On the cheek of a sprinkler's zinc body, one small part has to do two jobs: act as pivot for a sheet flap, and guide an adjusting screw that reaches into the jet. The cheek has a 5.5 mm hole through 6.5 mm of metal.

Outward from its face come a wave washer (12 mm outside, 6.4 mm bore), which needs a gap of 0.8 mm to press with 95 N, and the flap, 0.8 mm thick with a 6.4 mm hole. The screw is M4 × 0.7 with a 4.9 mm shoulder that must stop against this part. Round the screw sits a spring, 6.8 mm outside, which needs a seat. The part is put in from outside, after washer and flap, and mustn't turn with the screw or pull out under the washer's 95 N. It is used in spray; make 100,000 a year.

Everything here is round and on one axis, so the part is turned from brass bar in one go. Brass also gives the stainless screw a thread that won't seize.

Its spigot is 5.6 mm across and 6.5 mm long, knurled and pressed into the 5.5 mm hole. The knurl resists both the screw's torque and the washer's 95 N. Next comes a 6.3 mm journal, 1.6 mm long: 0.8 mm for the flap and 0.8 mm for the washer. The step up from the spigot stops on the cheek's face and so sets that gap.

The outer shoulder is 7.8 mm across and 2 mm thick. It holds the flap on 15.6 mm², or 6 MPa, and its end face seats the 6.8 mm spring and stops the screw. The M4 thread runs through all 10.1 mm, which guides the long screw. Outside the thread the spigot keeps a wall of 0.8 mm.

The model, in CadQuery:

```python
"""Flap bush. Its knurled spigot is pressed into the cheek; the flap turns on its journal, the diffuser screw in its thread."""

import cadquery as cq

M4 = (4, 0.7)
PLAY, PRESS = 0.1, 0.1  # running fits; knurls pressed into reamed holes. The spigot is drawn without its knurl
CHEEK_T = 2.5
PAD_H = 4
FLAP_T = 0.8
FLAP_HOLE = 6.4
WAVE_GAP = 0.8
SHOULDER_D, SHOULDER_H = 7.8, 2
JOURNAL_L, SPIGOT_D, SPIGOT_L = WAVE_GAP + FLAP_T, 5.5, CHEEK_T + PAD_H


def turned(*corners):
    """An outline of (radius, z) corners, revolved about z."""
    return cq.Workplane("XZ").polyline(corners).close().revolve(360, (0, 0, 0), (0, 1, 0))


bore, journal, top = M4[0] / 2, (FLAP_HOLE - PLAY) / 2, JOURNAL_L + SHOULDER_H
spigot = (SPIGOT_D + PRESS) / 2

result = turned(
    (bore, -SPIGOT_L),
    (spigot - 0.3, -SPIGOT_L),
    (spigot, 0.5 - SPIGOT_L),
    (spigot, 0),
    (journal, 0),
    (journal, JOURNAL_L),
    (SHOULDER_D / 2, JOURNAL_L),
    (SHOULDER_D / 2, top),
    (bore, top),
)
```
